Background: a strap round a drum case closes with a buckle that opens by pinching. This is the half that receives the plug.

Datum: the middle of the joint face, depths into this half.
- Plug: two spring prongs, 8 mm high, with outer faces at ±20.8 mm, and hooked shoulders out to ±23.1 mm at a depth of 19 mm, undercut by 15°. Their heads end at 38 mm.
- The prongs' inner faces are at ±15.6 mm near the hooks. They should not be bent in by much over 2 mm.
- Between them is a guide post, 4 mm wide and 30 mm long.
- Fingers must reach both heads.
- Webbing, 38 × 1.5 mm, is sewn in a loop round the far end.
- Pull: 260 N lasting, 700 N once.
- It lies in a pocket 78 mm wide, out in rain and frost.
- 5,000 a year.

Acetal suits a small part that is clicked thousands of times and pulled hard, and injection moulding with a side core forms the deep mouth in one shot.

The body is 48 × 12 × 53 mm. Its mouth, 44 × 9 mm and 39 mm deep, takes the prongs and leaves walls of 2 and 1.5 mm. Two ribs guide the post. Two more stand at ±13.7 mm and stop the prongs after 1.9 mm, soon after they unhook.

Windows open both sides and part of the broad faces, so fingers reach the heads. Their front edges slope by 15° like the shoulders, and a pull draws the hooks deeper. Between the windows the two faces carry 700 N on 34 × 3 mm, about 7 MPa.

The webbing loops round an 8.5 mm bar. Held at both ends over 39.5 mm, it sees 700 × 39.5 / 12 / 60 = 38 MPa. Small pockets from behind core it out near the neutral axis, where they cost little strength.

The model, in CadQuery:

```python
"""Buckle socket."""

from math import radians, tan
import cadquery as cq

DRAFT = 1
BUCKLE_W, BUCKLE_H, BUCKLE_TIP, BUCKLE_EDGE, BUCKLE_SEAM, SLOT_W = 48, 12, 10, 1, 0.5, 39.5
SOCKET_L, SOCKET_SLOT, WINDOW_FROM, WINDOW_L, WINDOW_D, WINDOW_R = 53, 41, 19, 18, 7, 4.5
MOUTH_W, MOUTH_H, SOCKET_DEEP, CORE_DRAFT, GUIDE_W, RIB_T = 44, 9, 39, 0.5, 5, 1.2
PRONG_STOP, PRONG_STOP_L = 13.7, 22  # two ribs stop the prongs' necks soon after the hooks are free
HOOK = 15
LOOP_BAR_D, LOOP_BAR_Y = 8.5, 48  # the socket's round bar
CORE_W, CORE_L, CORE_PITCH, CORE_COUNT = 1.5, 7, 9, 5  # the thick bar is cored out


def drafted(plan, half, taper):
    """The plan raised to both sides of the mould's parting, with draft."""
    solid = cq.Workplane("XY").placeSketch(plan).extrude(half, taper=taper)
    return solid.union(solid.mirror("XY"))


def buckle_frame(length, slot):
    """The outside of a buckle half, from the joint along y: it thins and forks toward its strap."""
    side = [
        (-1, -BUCKLE_H / 2),
        (length - BUCKLE_H, -BUCKLE_H / 2),
        (length, -BUCKLE_TIP / 2),
        (length, BUCKLE_TIP / 2),
        (length - BUCKLE_H, BUCKLE_H / 2),
        (-1, BUCKLE_H / 2),
    ]
    outline = cq.Sketch().push([(0, (length + 1) / 2)]).rect(BUCKLE_W, length + 1).reset()
    fork = (
        cq.Sketch()
        .push([(0, length)])
        .rect(SLOT_W, 2 * (length - slot))
        .reset()
        .vertices()
        .fillet(BUCKLE_EDGE)
        .reset()
    )
    seams = (
        cq.Workplane("YZ")
        .rarray(1, BUCKLE_H, 1, 2)
        .cylinder(2 * BUCKLE_W, BUCKLE_SEAM)
    )
    frame = (
        cq.Workplane("YZ", origin=(-BUCKLE_W, 0, 0))
        .polyline(side)
        .close()
        .extrude(2 * BUCKLE_W)
        .faces(">Y")
        .edges("|X")
        .fillet(BUCKLE_TIP / 3)
        .intersect(drafted(outline, BUCKLE_H, DRAFT))
    )
    # the sharp edges along both flanks and round the tip, without the parting line
    return (
        frame.edges()
        .filter(
            lambda e: abs(e.Center().x) > SLOT_W / 2
            and e.Center().y > 1
            and abs(e.Center().z) > 0.1
        )
        .fillet(BUCKLE_EDGE)
        .cut(seams)
        .cut(drafted(fork, BUCKLE_H, -DRAFT))
    )


def bar_core(y, z):
    """A row of pockets from behind, as far as the middle of a bar."""
    return (
        cq.Workplane(cq.Plane(origin=(0, y, z), xDir=(1, 0, 0), normal=(0, 0, -1)))
        .rarray(CORE_PITCH, 1, CORE_COUNT, 1)
        .slot2D(CORE_L, CORE_W)
        .extrude(BUCKLE_H, taper=-CORE_DRAFT)
    )


def socket_room():
    """Three ways in the socket: the post runs between two ribs, with a prong on each side."""
    way_w = (MOUTH_W - GUIDE_W) / 2 - RIB_T
    stops = (
        cq.Workplane("XZ", origin=(0, SOCKET_DEEP, 0))
        .rarray(2 * PRONG_STOP - RIB_T, 1, 2, 1)
        .rect(RIB_T, MOUTH_H)
        .extrude(PRONG_STOP_L, taper=CORE_DRAFT)
    )
    return (
        cq.Workplane("ZX", origin=(0, -1, 0))
        .rect(MOUTH_H, GUIDE_W)
        .rarray(1, MOUTH_W - way_w, 1, 2)
        .rect(MOUTH_H, way_w)
        .extrude(SOCKET_DEEP + 1, taper=CORE_DRAFT)
        .cut(stops)
    )


def ledge(x):
    """The edge of a window that a prong's shoulder hooks over."""
    return x, WINDOW_FROM - (x - MOUTH_W / 2) * tan(radians(HOOK))


floor, back = BUCKLE_W / 2 - WINDOW_D, WINDOW_FROM + WINDOW_L
window = (
    cq.Sketch()
    .polygon([ledge(floor), ledge(BUCKLE_W), (BUCKLE_W, back), (floor, back), ledge(floor)])
    .vertices("<X")
    .fillet(WINDOW_R)
    .reset()
)
window_cut = drafted(window, BUCKLE_H, -DRAFT)

result = (
    buckle_frame(SOCKET_L, SOCKET_SLOT)
    .union(cq.Workplane("YZ", origin=(0, LOOP_BAR_Y, 0)).cylinder(SLOT_W + 1, LOOP_BAR_D / 2))
    .cut(socket_room())
    .cut(bar_core(LOOP_BAR_Y, 0))
    .cut(window_cut)
    .cut(window_cut.mirror("YZ"))
)
```
